Three identical rings each join the four parallel coils of one motor phase to its supply lead. That is 7,500 a year.

Take the motor axis and the ring's underside as datum. Four coil ends of 1.4 mm wire stand upright 72.5 mm from the axis, at -5, 85, 175 and 265 degrees. They are fixed at the bottom and must be laid in from the side, then brazed with tongs well above any plastic. Ends of other phases stand at the same radius and must not be touched.

The supply lead, 6 mm² and 4.4 mm over its insulation, rises at 15 degrees with its axis 71.2 mm out. The rings are stacked at 1.5 mm pitch with 0.5 mm film between, 108 mm inside and 132 mm outside. Current is 36 A rms at stall, 9 A in each coil. Potting follows.

A flat ring with upright ends can be cut and bent from one sheet, so there is no joint in it except those to the wires. At 7,500 a year laser cutting avoids a press tool.

The pitch leaves 1 mm for copper. The ring is 8 mm wide, from 112 to 128 mm, which is 8 mm² and at most 36 / 8 = 4.5 A/mm². The films overlap it by 2 mm on both edges, and other phases' wires stay well outside.

Four tongues run out and bend up into forks 5.5 mm wide, with their inner face 72 mm from the axis. Each has a 1.5 mm slot, open outward and upward, so the wire is laid in sideways between two 2 mm prongs. The forks are 7 mm high, which puts the tongs at their tips. A plain upright, 8 mm wide at 68 mm, takes the lead on its outer face. Bends have 1 mm inside radius.

The part in FreeCAD (millimetres):

```python
"""Phase ring. Its lead is brazed to the terminal before the ring is laid in."""

import math
import FreeCAD as App
import Part
from FreeCAD import Vector

TEETH = 12
TOOTH_ANGLE = 360 / TEETH
WIRE = 1.4
RING_T = 1
RING_ID = 112
RING_OD = 128
RING_BEND = 1
FORK_R, FORK_W, FORK_SLOT = 72, 5.5, WIRE + 0.1
PHASE_FORK_H = 7
TAIL_ANGLE = 5
TERMINAL_W, TERMINAL_R = 8, 68

ORIGIN = Vector(0, 0, 0)
AXIS = Vector(0, 0, 1)


def line(a, b):
    return Part.LineSegment(a, b).toShape()


def arc(a, b, c):
    return Part.Arc(a, b, c).toShape()


TOOTH_ANGLES = [k * TOOTH_ANGLE for k in range(TEETH)]
PHASE_FORKS = [a - TAIL_ANGLE for a in TOOTH_ANGLES[::3]]


def fork_slots(forks, height):
    """Open outward and upward, so that a coil's end is laid in from the side."""
    half = FORK_SLOT / 2
    start = FORK_R + 8 - 21 / 2
    end = FORK_R + 8 + 21 / 2
    a = Vector(start + half, half, 0)
    b = Vector(start + half, -half, 0)
    c = Vector(end, -half, 0)
    d = Vector(end, half, 0)
    wire = Part.Wire([arc(a, Vector(start, 0, 0), b), line(b, c), line(c, d), line(d, a)])
    slot = Part.Face(wire).extrude(Vector(0, 0, height))
    return [slot.rotated(ORIGIN, AXIS, angle) for angle in forks]


def ring_flat():
    """A copper ring."""
    outer = Part.makeCylinder(RING_OD / 2, RING_T)
    return outer.cut(Part.makeCylinder(RING_ID / 2, RING_T))


def ring_uprights(forks, terminal):
    """(angle, width, inside radius) of what is bent up: a fork for each coil end, and the phase lead's terminal between two teeth."""
    return [(angle, FORK_W, FORK_R) for angle in forks] + [(TOOTH_ANGLE / 2, TERMINAL_W, TERMINAL_R)] * terminal


def bent_tongue(angle, width, r, height):
    """A tongue that starts inside the ring's rim and is bent up at radius r."""
    def point(x, z):
        return Vector(x, -width / 2, z)

    root = (RING_ID + RING_OD) / 4
    outer_bend = RING_BEND + RING_T
    cx, cz = r - RING_BEND, RING_T + RING_BEND
    k = math.sqrt(0.5)

    p1 = point(root, 0)
    p2 = point(cx, 0)
    p3 = point(r + RING_T, cz)
    p4 = point(r + RING_T, height)
    p5 = point(r, height)
    p6 = point(r, cz)
    p7 = point(cx, RING_T)
    p8 = point(root, RING_T)
    bent = Part.Wire([
        line(p1, p2),
        arc(p2, point(cx + outer_bend * k, cz - outer_bend * k), p3),
        line(p3, p4),
        line(p4, p5),
        line(p5, p6),
        arc(p6, point(cx + RING_BEND * k, cz - RING_BEND * k), p7),
        line(p7, p8),
        line(p8, p1),
    ])
    return Part.Face(bent).extrude(Vector(0, width, 0)).rotated(ORIGIN, AXIS, angle)


forks = PHASE_FORKS
height = PHASE_FORK_H
terminal = True

uprights = ring_uprights(forks, terminal)
ring = ring_flat().multiFuse([bent_tongue(angle, width, r, height) for angle, width, r in uprights])
ring = ring.removeSplitter()
for slot in fork_slots(forks, height):
    ring = ring.cut(slot)

result = ring.removeSplitter()
Part.show(result)
```
